A servo motor's front bearing, 47 mm outside, must be held in its housing against 147 N of rearward thrust. From the bearing's rear face, which stands 0.2 mm proud of the housing, there are 3.5 mm of free depth before the winding's resin, inside a 73 mm bore; three M3 screws come through the housing from the front on a 58 mm circle, 120 degrees apart, and end 3 mm behind that face. The piece may touch only the bearing's outer ring, whose shield begins inward of 40.3 mm diameter, and must clear a turning shaft of 25.1 mm; the line takes 20,000 a year.

The screws' heads are at the front, so the retainer itself has to be the nut. A flat ring does that. It is blanked from S355 steel, whose threads hold better than aluminium's at this thickness, then tapped and zinc plated.

Thickness is 3 mm. That gives each M3 screw six pitches of thread, ends flush with the screw tips and leaves 0.5 mm to the resin.

The bore is 41 mm. It overlaps the 47 mm outer ring by 3 mm all round and stays outside the shield. The outside is 68 mm, which leaves 3.5 mm beyond each thread and 2.5 mm to the surrounding bore.

Because the bearing stands 0.2 mm proud, the ring meets it before the housing, and the screws' pull goes into the bearing. The thrust is about 49 N a screw.

CAD program (OpenSCAD, mm):

```openscad
// Bearing retainer.

$fn = 96;

RETAINER_CIRCLE = 58;
RETAINER_ANGLES = [90, 210, 330];
RETAINER_OD = 68;
RETAINER_ID = 41;
RETAINER_T = 3;

module on_circle(d, angles) {
    for (a = angles)
        rotate(a) translate([d / 2, 0]) children();
}

module retainer() {
    linear_extrude(RETAINER_T)
        difference() {
            circle(d = RETAINER_OD, $fn = 192);
            circle(d = RETAINER_ID, $fn = 192);
            on_circle(RETAINER_CIRCLE, RETAINER_ANGLES)
                circle(d = 3);
        }
}

retainer();
```
